A survey drone carries two removable battery packs. Each pack's case consists of two parts that meet on its upright mid-plane, which is the datum here. Design the case part.
- Contents: a cell stack 78 mm high, 58 across and 133 long, 1.2 kg, whose weight must stay off its 8 mm solder tabs; and a board 80 high × 60 across × 1.6 mm, its front face 12 mm behind the case's front end, with the tabs behind it. Foam beds the stack: pads of 6 mm above and below, 9 mm behind and 1.5 mm at the sides.
- Openings centred on the mid-plane: a plug 40 high × 14 mm at the front, a gauge 34 × 9 mm at the rear.
- Bay: 96.6 mm high. Floor and roof have guide channels on the mid-plane, 4.7 mm wide and about 2 deep. A web stands 32.6 mm to one side. A lock closes 165.5 mm behind the plug's face.
- Pulled out by hand, outdoors; never opened again; flame-retardant.
- 40,000 a year.

Flame-retardant PC-ABS is tough and welds well, and 40,000 a year pays for a mould. To need only one, I make both halves of a case the same: one edge carries a 0.8 mm tongue, the opposite edge a 0.9 mm groove. Turned over, each fits the other, to be welded for good along the flanges; sealant closes the seam round both ends.

A plain tongue would not weld: it ends 0.1 mm short of the groove's floor and clears its sides by 0.05 mm, so only flat faces would touch and ultrasound would have no edge to melt. A ridge therefore runs along its tip, 0.5 mm high with a 60° point. It holds the flanges 0.4 mm apart until its section of 0.14 mm² melts into the 0.18 mm² left free in the groove.

The half is 165 × 92 × 32 mm with 1.8 mm walls. Its weld flanges are 2 mm thick and stand 2 mm proud. Two together form a 4 mm rail, which runs in the 4.7 mm channel, so the joint also guides the pack.

Short ribs inside leave a 1.8 mm slot for the board's edges. Behind them a cross rib reaches 2.5 mm over the front of the cells, so a knock that throws the cells forward is taken by the cells and not by their tabs; thrown back, they meet the foam. Half openings at both ends take plug and gauge. Five shallow grooves near the tail give fingers a hold.

CAD program (CadQuery, mm):

```python
"""Battery shell. The case's upright mid-plane is XY here: x points up, y to the tail, z out to the side; the origin is at half length and half height."""

import math
import cadquery as cq

SKIN = 1.8  # wall
PCB = 1.6
PACK_L = 165
PACK_H = 92
PACK_W = 64
PACK_RAIL = 2
SOCKET_SIZE = (14, 40)
TAB_L = 8
TAB_Z = 23
RECEPTACLE_L = 12
BMS_Y = RECEPTACLE_L - PACK_L / 2
CELL_Y = BMS_Y + PCB + TAB_L
GAUGE_SIZE = (34, 9)
WELD_GROOVE = (0.9, 0.65)  # depth and half width


def tan(degrees):
    return math.tan(math.radians(degrees))


def drafted(x0, x1, y0, y1, z0, z1, draft=1):
    """A block that narrows from z0 to z1."""
    base = cq.Workplane("XY", origin=((x0 + x1) / 2, (y0 + y1) / 2, z0))
    return base.rect(x1 - x0, y1 - y0).extrude(z1 - z0, taper=draft)


def pack_section(z, inset):
    """The pack's outline at height z, with round corners."""
    x, y = PACK_H / 2 - inset, PACK_L / 2 - inset
    c = 8 - (2 - math.sqrt(2)) * inset  # bevel at the tail
    points = [(x, -y, z), (x, y - c, z), (x - c, y, z), (c - x, y, z), (-x, y - c, z), (-x, -y, z)]
    plan = cq.Wire.makePolygon(points, close=True)
    return plan.fillet2D(max(6 - inset, 1.5), plan.Vertices())


def pack_body(wall=0):
    half = PACK_W / 2
    rows = [(0, wall), (half - 4 - 0.4 * wall, 0.5 + wall), (half - wall, 4 + 0.5 * wall)]
    return cq.Workplane(obj=cq.Solid.makeLoft([pack_section(z, d) for z, d in rows], True))


def weld_bead(side, z, half):
    """The tongue on one flange, or the groove in the other."""
    x = side * PACK_H / 2
    return drafted(x - half, x + half, 12 - PACK_L / 2 - half, PACK_L / 2 - 19 + half, 0, z, 10)


# weld flange and rail
flange = (
    cq.Workplane("XY", origin=(0, -3.5, 0))
    .sketch()
    .rect(PACK_H + 2 * PACK_RAIL, PACK_L - 21)
    .vertices()
    .fillet(2)
    .finalize()
    .extrude(PACK_RAIL, taper=1)
)

cavity = pack_body(SKIN)
for x in (-32, 32):  # slots for the board
    for y in (BMS_Y - 0.8, BMS_Y + PCB + 0.8):
        cavity = cavity.cut(drafted(x - 4, x + 4, y - 0.7, y + 0.7, PACK_W / 2 - 1, PACK_W / 2 - 4))
# keeps the cells' weight off their tabs
cavity = cavity.cut(drafted(-36, 36, CELL_Y - 1.5, CELL_Y - 0.1, PACK_W / 2 - 1, TAB_Z + 3.5))

shell = pack_body().union(flange).cut(cavity)

shell = shell.union(weld_bead(1, -0.8, 0.6))
ridge = (
    cq.Workplane("XZ", origin=(0, -3.5, 0))
    .polyline([(PACK_H / 2 - 0.5 * tan(30), -0.8), (PACK_H / 2 + 0.5 * tan(30), -0.8), (PACK_H / 2, -1.3)])
    .close()
    .extrude(PACK_L / 2 - 15.5, both=True)
)
shell = shell.union(ridge)  # along the tongue's tip; it melts into the groove

# half openings for the receptacle and the gauge
for (high, wide), y in ((SOCKET_SIZE[::-1], -PACK_L / 2), (GAUGE_SIZE, PACK_L / 2)):
    shell = shell.cut(drafted(-high / 2 - 0.25, high / 2 + 0.25, y - 3, y + 3, 0, wide / 2 + 0.1))
shell = shell.cut(weld_bead(-1, *WELD_GROOVE))

for k in range(5):  # finger grip
    shell = shell.cut(drafted(-26, 26, 42 + 6 * k, 45.5 + 6 * k, PACK_W / 2 + 0.1, PACK_W / 2 - 0.4, 40))

result = shell
```
